Rear lid of the cable box on a robot arm. It also carries the small circuit board that feeds the arm's position sensors from backup cells. Datum: the centre of the box's open end, seen from inside, x to the right, y up.

- Box: 110 × 150 outside, corner radius 5, wall 4. The arm's 200 V motor leads run through it; box and base are earthed.
- Six M4 screws into the arm's base: (±46, 65), (±46, 17), (−46, −65), (22, −65).
- Board: on four spacers with M3 studs 3 long, at x ±35, y −14 and 16, on the inner face.
- Seal: a soft flat ring on the rim, 1.5 thick, to be pressed to about 1.15.
- It is taken out by hand through an opening of 150 × 180.
- Spilled sealant and oil outside. One per arm, 50 a year.

The lid is a flat plate with the box's own outline, 110 × 150 with 5 mm corners. It covers the rim fully, has no edge that sticks out, and passes the service opening with room for fingers.

It is 3 thick for two reasons. It has to press the seal between screws up to 92 apart, or about 120 along the rim at the lower right, and a spacer's 3 mm stud then finds thread over its whole length and ends flush outside. The four M3 threads go right through, which is simple to tap. The lower right corner has no screw and stands some 32 outside the line between its neighbours, so the seal is pressed least there. The ring must be closed-cell sponge of nitrile rubber, which stands oil; solid rubber could lift that corner.

The six screw holes are 4.5, so the lid settles on long screws without binding. But they open into the box inside the seal, and so do the four M3 threads: left plain, they would let oil creep in under the heads and along the studs. So a bonded sealing washer for M4 lies under each head, and the studs are set in thread sealant. The soft seal pushes back with only some tens of newtons at each screw, too little to press the washers tight. So each screw also runs through a steel sleeve, 6 outside and 4.3 inside, between base and lid. At 57.15 it is 1.15 longer than the box is deep, stops the lid with the seal at its right height, and lets the screw be tightened firmly. With a washer 1 thick, a screw M4 × 70 still reaches almost 9 into the base. A fillet of adhesive sealant round the sleeve's foot holds it to the base, or it would drop among the motor leads when the screw is drawn. The outer sleeves reach to 49 from the middle, where a seal ring 6 wide would touch them. The seal's designer is therefore asked for a ring 5 wide, which leaves 1 mm. The plate is laser-cut from 6061-T6, then drilled and tapped in a jig. It has no bends, so it lies flat on the seal. Powder coating guards it from spills. But coating and seal alone would cut the lid off from earth, with 200 V motor leads behind it. A circle of 10 mm round each screw hole is masked and stays bare on both faces, so that the washers' metal rings, the sleeves and the screws join the lid to the earthed base. The model below is the plate alone, with the bare circles and the thread sealant noted beside its holes.

CAD program (CadQuery, mm):

```python
"""Battery lid. Z = 0 is its outer face, +Z points into the box, and the origin lies 87 below the middle of the box's open end."""

import cadquery as cq

BOX_W = 110
BOX_H = 150
BOX_Z = 87
BOX_WALL = 4
LID_T = 3
BOARD_HOLES = (70, 30)
BOARD_Z = 88
CLEAR = {3: 3.4, 4: 4.5, 5: 5.5, 6: 6.6, 8: 9, 10: 11}

BOX_SCREWS = [(-46, 22), (22, 22), (46, 104), (-46, 104), (46, 152), (-46, 152)]  # a circle of 10 round each stays bare of paint on both faces, for the earth
BOARD_SCREWS = (
    cq.Workplane("XY", origin=(0, BOARD_Z, 0))
    .rect(*BOARD_HOLES, forConstruction=True)
    .vertices()
)
LID_HOLES = BOARD_SCREWS.circle(3 / 2).extrude(LID_T)  # right through: the studs are set in thread sealant

lid = (
    cq.Workplane("XY", origin=(0, BOX_Z, 0))
    .rect(BOX_W, BOX_H)
    .extrude(LID_T)
    .edges("|Z")
    .fillet(BOX_WALL + 1)
)
lid = lid.cut(cq.Workplane("XY").pushPoints(BOX_SCREWS).circle(CLEAR[4] / 2).extrude(LID_T))
lid = lid.cut(LID_HOLES)

result = lid
```
